A 0.6 g moving coil hangs between two pivots, each running in a sapphire cup. Your part carries one cup and sets the end play, which should be 0.04 mm in total. Someone at a bench must be able to set it with hand tools, and again years later.

All depths are from the outer face of the fixed brass seat that it goes into. The seat is tapped M2 x 0.25 right through, 2.3 mm long, with a 2.4 mm countersink at the face. The pivot, 0.5 mm in diameter, ends 2.55 mm deep. The shoulder behind it moves with the coil and lies 3.35 mm deep; stay clear of it. The jewel is 1 mm in diameter and 0.8 mm long, with a cup 0.5 mm deep. Nothing should stand proud of the seat, which is on show. Indoors, 800 a year.

End play of 0.04 mm has to be set by feel, and the M2 x 0.25 thread makes that about 58 degrees of turn. I turn the screw from free-cutting C360 brass, which takes so fine a thread cleanly.

The length is 2.8 mm. With the cup's floor just beyond the pivot's end, the jewel's face lies about 3.0 mm deep, 0.3 mm from the moving shoulder. The outer end is then 0.2 mm below the seat's face, and about 2 mm of thread is engaged. Nothing clamps the screw, though, and a sixth of a turn would use up all the end play. So once the play is set, a small drop of screw-locking lacquer goes into the thread from the countersink; a screwdriver breaks it loose for the next setting.

The inner end has a pocket 1.05 mm in diameter and 0.8 mm deep, so the jewel is glued flush without force. About 0.3 mm of brass is left under the thread. A slot 0.4 mm wide and 0.5 mm deep takes a watchmaker's screwdriver, and 1.5 mm of solid brass separates it from the pocket. The slot is cut while the screw is still on its stub of bar; the pocket is turned afterwards in a threaded bush.

CAD program (CadQuery, mm):

```python
"""Jewel screw. Its inner end, with the jewel's pocket, is z = 0; z points outward, to the slot."""

import cadquery as cq

JEWEL_L = 0.8
JEWEL_HOLE_D = 1.05
SCREW_D = 2  # M2 x 0.25; screw-locking lacquer goes into the thread once the end play is set
SCREW_L = 2.8
SLOT_W, SLOT_DEPTH = 0.4, 0.5
EDGE = 0.15

screw = (
    cq.Workplane("XY")
    .circle(SCREW_D / 2)
    .extrude(SCREW_L)
    .faces("<Z")
    .edges()
    .chamfer(EDGE)
    .faces("<Z")
    .workplane()
    .hole(JEWEL_HOLE_D, JEWEL_L)
    .faces(">Z")
    .workplane()
    .rect(2 * SCREW_D, SLOT_W)
    .cutBlind(-SLOT_DEPTH)
)

result = screw
```
